- Carries and guards both rear rotors of a toy quadcopter and tilts them together by hand, from flat to 80° upright.
- Datum, mm: middle of the tilt axis, which runs along x; rotors flat, z up, y aft.
- Propellers: 51 across, at x = ±34.5, blades at z = 7, 0.3 N thrust each.
- Motors: 7 × 20 cans, top at z = 2.2, two 0.8 leads each from the foot, led inboard to the body; they end in a 3 × 6.4 plug, which goes through the cup first.
- Motor caps: three loops 120° apart, one pointing outboard; inner radius 4.7, window 2.2 wide, bar top at z = −6.75.
- Body: 8 wide, with 8.2 bores from |x| = 2.1 to 4.
- Stops, in this part's own frame: faces at y = 1.8 when flat and y = −1.8 when upright, beginning 4.3 and 4.6 above the axis.
- Detent: a 4 mm ball below the axis, centre 6.2 down at either stop, pushed up by 6 N, free to sink 1.66; it can be reached only through a slit 2.2 wide.
- Upright, a floor lies 29 below the axis.
- Wet use, 1 m drops. 100,000 a year.

Two separate pods would need a coupling inside an 8 mm body, so rings, cups and shaft are one moulding. Polypropylene bends in a fall and suits the snapped caps.

Each ring has a 27 mm throat radius and a 29.5 mm lip, 4 mm outside the blade tips, so a flat wall meets the ring first. The blades turn about 1 mm above it. Upright, the lip reaches 28.2 mm down, 0.8 mm above the floor.

Two spokes are 2.2 mm wide. The arm toward the body is 4 mm wide, because a 1.8 mm open groove under it takes the leads on through the shaft. The cup clears the can, and three ribs set 0.1 mm under its diameter grip it. Slots in the cup let water out.

Between the bearings stand a 1.8 mm thick lug and a round lobe of radius 2.15 mm, 3.7 mm off the axis. At either stop the ball works on an effective 4.4 mm lever: 6 N × 4.4 mm = 26 mN m toward the stop.

The part in FreeCAD (millimetres):

```python
"""Rear frame."""

import math
import FreeCAD as App
import Part
from FreeCAD import Vector

ROTOR_X = 34.5
TILT = 80  # from flat to upright, where the rings lean 10 degrees aft
SIDES = (1, -1)
RING_R, RING_TOP, RING_FOOT, LIP_Z = 29.5, 5.5, -2, 4.8
THROAT_R, THROAT_Z, FLARE_Z, RING_FOOT_R = 27, -0.3, 2.4, 28.1
SPOKE_ARC = ((4, -6.5), (16, -4.8), (27.8, -0.3))
SPOKE_W, SPOKE_H = 2.2, 3.2
GUSSET, GUSSET_T = ((4, -7), (4, -11), (4.7, -11), (17, -5.8), (17, -5)), 1.4  # under a spoke, for landing on the cup
SPOKE_ANGLES, LATCH_ANGLES = (60, -60), (0, 120, 240)  # the main arm lies at 180
ARM_W = 4
ARM_UP = 3.8
ARM_DOWN = 1.3
CHANNEL_W = 1.8
CUP_R, CUP_RIM, CUP_FOOT, CUP_DRAIN_R, CUP_BORE_R = 4.6, -0.3, -22, 2.7, (3.53, 3.73)
CUP_SLOT_W, CUP_SLOT_TOP, GRIP_RIB_D = 2, -10, 0.6
PLUG_WAY_W, LEAD_RIB_R = 3.4, 5.9  # the motor's plug drops through the cup's floor, and two ribs shield its leads
BARB_R = 5.2
BARB_W = 1.8
BARB_H = 2.4
TAB_T = 2.5
ROOT_R, ROOT_FLARE, PIVOT_W = (22.6, 27.6), 1.7, 8.4  # a main arm widens where it meets its ring
HAUNCH_R, HAUNCH_REACH = 25.4, 29.2  # a rear ring thickens under its lip toward the shaft
LEAD_GRIPS, LEAD_GRIP_W = (10, 19), 1.6  # ribs that pinch the two leads in their groove
MOTOR_D, MOTOR_L, MOTOR_TOP = 7, 20, 2.2  # 720 coreless motor
CUP_PRESS = 0.1
DRAFT = 1
JOURNAL_D = 8
JOURNAL_REACH = 6.6
CHEEK_X = 2.1
WEB_T, GROOVE_ROOF, REBATE_ROOF = 1.8, -1.7, -2.3  # lug and lobe stand in the middle; the leads leave their grooves on both sides of them
REBATE = ((1, -0.8), (3.6, -0.8), (3.6, 0.7), (2.2, 2.1), (2.2, 5), (1, 5))
LUG_R, LUG_T = 7, 3.6
LOBE_E = 3.7
LOBE_R = 2.15

ORIGIN, X, Z = Vector(0, 0, 0), Vector(1, 0, 0), Vector(0, 0, 1)
XZ = App.Placement(ORIGIN, App.Rotation(X, 90))
YZ = App.Placement(ORIGIN, App.Rotation(Vector(1, 1, 1), 120))


def both_sides(half):
    """A whole outline from its +x half."""
    return [*half, *((-p[0], *p[1:]) for p in reversed(half) if p[0])]


def grown(points, by):
    """A polygon with each side moved outward."""
    turn = math.copysign(1, sum(a[0] * b[1] - a[1] * b[0] for a, b in zip(points, [*points[1:], points[0]])))
    out = []
    for k, p in enumerate(points):
        q, r = points[k - 1], points[(k + 1) % len(points)]
        a = Vector(p[0] - q[0], p[1] - q[1], 0).normalize()
        b = Vector(r[0] - p[0], r[1] - p[1], 0).normalize()
        step = turn * by / (1 + a.dot(b))
        out.append((p[0] + (a.y + b.y) * step, p[1] - (a.x + b.x) * step))
    return out


def polygon(points, z=0.0):
    """A closed wire at height z."""
    corners = [Vector(p[0], p[1], z) for p in points]
    return Part.makePolygon(corners + corners[:1])


def slab(plane, points, start, end):
    """A polygon on a plane, extruded from start to end along the plane's normal."""
    return Part.Face(polygon(points, start)).extrude(Vector(0, 0, end - start)).transformed(plane.toMatrix())


def drafted(points, start, end, by=0.0, draft=DRAFT):
    """An upright prism that narrows from z = start to z = end by its draft."""
    lean = abs(end - start) * math.tan(math.radians(draft))
    return Part.makeLoft([polygon(grown(points, by), start), polygon(grown(points, by - lean), end)], True, True)


def turned(points, x=0.0):
    """A polygon of radius and height, revolved about an upright axis."""
    corners = [Vector(r, 0, z) for r, z in points]
    solid = Part.Face(Part.makePolygon(corners + corners[:1])).revolve(ORIGIN, Z, 360)
    return solid.translated(Vector(x, 0, 0))


def post(x, y, d, start, end, draft=DRAFT):
    """A round boss or pin of diameter d at z = start, which widens toward z = end."""
    height = abs(end - start)
    return Part.makeCone(d / 2, d / 2 + height * math.tan(math.radians(draft)), height, Vector(x, y, start), Vector(0, 0, end - start))


def rect(x0, x1, y0, y1):
    return [(x0, y0), (x1, y0), (x1, y1), (x0, y1)]


def polar(r, angle):
    return r * math.cos(math.radians(angle)), r * math.sin(math.radians(angle))


def between(a, b, t):
    """Part of the way from one size to another."""
    return a + (b - a) * t


def pair(shape):
    return [shape, shape.mirror(ORIGIN, X)]


def spun(shape, angle):
    """A copy turned about the z axis."""
    return shape.rotated(ORIGIN, Z, angle)


def spoke_z(r):
    arc = Part.Circle(*(Vector(x, z, 0) for x, z in SPOKE_ARC))
    return arc.Center.y - math.sqrt(arc.Radius ** 2 - (r - arc.Center.x) ** 2)


def spoke(width, up, down, start=SPOKE_ARC[0][0], end=SPOKE_ARC[2][0], flare=1):
    """A bar along +x that follows the spokes' arc: an arched top on drafted cheeks."""
    sections = []
    for t in (0, 0.25, 0.5, 0.75, 1):
        r, w = between(start, end, t), between(width, width * flare, t ** 2)
        z = spoke_z(r)
        shoulder = up - 0.35 * width
        points = [Vector(r, y, z + h) for y, h in (
            (0.46 * w, shoulder), (w / 2, 0), (0.45 * w, -down), (-0.45 * w, -down), (-w / 2, 0), (-0.46 * w, shoulder))]
        top = Part.Arc(points[-1], Vector(r, 0, z + up), points[0]).toShape()
        sections.append(Part.Wire(Part.makePolygon(points).Edges + [top]))
    return Part.makeLoft(sections, True, False, False, 8)


def lead_channel(end, top):
    """The open groove up the cup and under the main arm, out to the radius end, and no higher than top."""
    radii = (CUP_R + 0.1, 16, RING_R + 1)
    roof = [Vector(-r, -2, spoke_z(r) + ARM_UP - 1.1) for r in radii]
    sides = Part.makePolygon([
        roof[2],
        Vector(-ROTOR_X - 1, -2, roof[2].z),
        Vector(-ROTOR_X - 1, -2, CUP_FOOT - 1),
        Vector(roof[0].x + 0.25, -2, CUP_FOOT - 1),
        roof[0],
    ])
    profile = Part.Wire([Part.Arc(*roof).toShape()] + sides.Edges)
    channel = Part.Face(profile).extrude(Vector(0, 4, 0))
    channel = channel.common(drafted(rect(-end, 0, -CHANNEL_W / 2, CHANNEL_W / 2), CUP_FOOT - 0.5, top, 0.17, 0.55))
    return channel.cut([post(-r, side * (LEAD_GRIP_W + GRIP_RIB_D) / 2, GRIP_RIB_D, SPOKE_ARC[0][1] - 2, 2, 0.6) for r in LEAD_GRIPS for side in SIDES])


def guard():
    """Ring, spokes and motor cup, with the main arm toward -x."""
    seat, bore, waist = MOTOR_TOP - MOTOR_L, (MOTOR_D - CUP_PRESS) / 2, SPOKE_ARC[0][1]
    inner = Part.makePolygon([Vector(r, 0, z) for r, z in (
        (RING_R - 0.95, LIP_Z - 2.2), (RING_FOOT_R, RING_FOOT), (THROAT_R + 0.15, RING_FOOT), (THROAT_R, THROAT_Z), (THROAT_R + 0.3, FLARE_Z))])
    crest, lip = Vector(RING_R - 0.6, 0, RING_TOP), Vector(RING_R, 0, LIP_Z)
    flare = Part.Arc(Vector(THROAT_R + 0.3, 0, FLARE_Z), Vector(THROAT_R + 0.85, 0, 4.3), crest).toShape()
    bulge = 0.75 - math.sqrt(0.75 ** 2 - ((lip - crest).Length / 2) ** 2)
    outward = Vector(crest.z - lip.z, 0, lip.x - crest.x).normalize()
    rounding = Part.Arc(crest, (crest + lip) * 0.5 + outward * bulge, lip).toShape()
    under_lip = Part.makeLine(lip, Vector(RING_R - 0.95, 0, LIP_Z - 2.2))
    ring = Part.Face(Part.Wire(inner.Edges + [flare, rounding, under_lip])).revolve(ORIGIN, Z, 360)
    cup = turned(((CUP_DRAIN_R, CUP_FOOT), (CUP_R - 0.25, CUP_FOOT), (CUP_R, waist), (CUP_R - 0.15, CUP_RIM), (0, CUP_RIM), (0, seat), (CUP_DRAIN_R - 0.1, seat)))

    # The seams of ring and cup lie under the main arm
    parts = [spun(cup, 180)]
    parts += [spun(spoke(SPOKE_W, SPOKE_H / 2, SPOKE_H / 2), angle) for angle in SPOKE_ANGLES]
    parts += [spun(slab(XZ, GUSSET, -GUSSET_T / 2, GUSSET_T / 2), angle) for angle in SPOKE_ANGLES]
    parts.append(spun(spoke(ARM_W, ARM_UP, ARM_DOWN), 180))
    parts.append(spun(spoke(ARM_W - 0.4, ARM_UP - 0.1, ARM_DOWN - 0.15, *ROOT_R, ROOT_FLARE), 180))
    parts.append(drafted(rect(-LEAD_RIB_R, -CUP_BORE_R[0], 0.05 - ARM_W / 2, ARM_W / 2 - 0.05), waist - 0.1, CUP_FOOT, draft=0.55))
    barb = slab(XZ, ((CUP_R - 0.5, waist), (BARB_R, waist), (BARB_R - 0.02, waist + 0.6), (CUP_R - 0.3, waist + BARB_H), (CUP_R - 0.5, waist + BARB_H)), -BARB_W / 2, BARB_W / 2)
    parts += [spun(barb, angle) for angle in LATCH_ANGLES]
    body = spun(ring, 180).multiFuse(parts)
    body = body.cut(Part.makeCone(*CUP_BORE_R, CUP_RIM - seat, Vector(0, 0, seat)))

    # The drafted bore clears the motor; three straight crush ribs on the slotted cup grip it
    grip = turned(((0, seat), (GRIP_RIB_D / 2, seat), (GRIP_RIB_D / 2, CUP_RIM - 1.5), (0.05, CUP_RIM - 0.5), (0, CUP_RIM - 0.5)), bore + GRIP_RIB_D / 2)
    body = body.multiFuse([spun(grip, angle + 45) for angle in LATCH_ANGLES])
    slot = drafted(rect(0, 6, -CUP_SLOT_W / 2, CUP_SLOT_W / 2), CUP_FOOT - 0.1, CUP_SLOT_TOP)
    body = body.cut([spun(slot, angle) for angle in LATCH_ANGLES])

    # Ways through the floor for the motor's plug, and out to the groove for its leads
    plug_way = drafted(rect(-4, 4, -PLUG_WAY_W / 2, PLUG_WAY_W / 2), seat, CUP_FOOT, draft=-DRAFT)
    body = body.cut(plug_way.common(post(0, 0, 2 * CUP_BORE_R[0] - 0.2, seat, CUP_FOOT)))
    return body.cut(drafted(rect(-7, 0, -CHANNEL_W / 2 - 0.1, CHANNEL_W / 2 + 0.1), CUP_FOOT - 0.1, seat + 1, draft=0.55))


def pod_place(side):
    """A rear rotor in the rear frame, whose origin is the middle of its shaft."""
    return App.Placement(Vector(side * ROTOR_X, 0, 0), App.Rotation(Z, 90 - 90 * side)).toMatrix()


def pad_room(width):
    """The room of a pad along +x, which widens toward the lip."""
    return slab(YZ, both_sides(((width / 2, -TAB_T), (width / 2 + 0.15, RING_TOP))), 0, 100)


def lip_pad(width):
    """Fills the ring out from its foot to its lip."""
    side = ((RING_FOOT_R - 0.4, -TAB_T), (RING_R + 0.17, -TAB_T), (RING_R + 0.05, LIP_Z), (RING_R - 1, LIP_Z), (RING_FOOT_R - 0.4, 1.5))
    return slab(XZ, side, -5, 5).common(pad_room(width))


def detent_lobe():
    """The detent's cam, which the ball pushes on toward the nearer stop."""
    y, z = polar(LOBE_E, 270 - TILT / 2)
    cam = Part.makeCylinder(LOBE_R, WEB_T, Vector(-WEB_T / 2, y, z), X)
    return cam.fuse(Part.makeBox(WEB_T, JOURNAL_D / 2, -z, Vector(-WEB_T / 2, -JOURNAL_D / 2, z)))


def make_rear_frame():
    """Both rear pods and their cross shaft in one moulding, lying flat."""
    haunch = post(HAUNCH_REACH - HAUNCH_R, 0, 2 * HAUNCH_R, RING_FOOT, LIP_Z - 0.3)
    haunch = haunch.cut(turned(((0, RING_FOOT), (RING_FOOT_R - 0.5, RING_FOOT), (RING_FOOT_R - 0.2, FLARE_Z), (RING_R - 0.8, LIP_Z), (0, LIP_Z))))
    pod = guard().multiFuse([spun(haunch, 180), spun(lip_pad(PIVOT_W), 180)])

    # Shaft, stop lug and lobe
    shaft = Part.makeCylinder(JOURNAL_D / 2, 2 * JOURNAL_REACH, Vector(JOURNAL_REACH, 0, 0), Vector(-1, 0, 0))
    lug = Part.makeBox(WEB_T, LUG_T, LUG_R, Vector(-WEB_T / 2, -LUG_T / 2, 0))
    frame = shaft.multiFuse([lug, detent_lobe()] + [pod.transformed(pod_place(side)) for side in SIDES])

    # The leads are laid in from below, and turn aft in two rebates
    channel = lead_channel(ROTOR_X - CHEEK_X + 0.6, GROOVE_ROOF)
    frame = frame.cut([channel.transformed(pod_place(side)) for side in SIDES])
    frame = frame.cut(pair(drafted(REBATE, REBATE_ROOF, -JOURNAL_D / 2 - 1, draft=-DRAFT)))
    return frame.removeSplitter()


result = make_rear_frame()
Part.show(result)
```
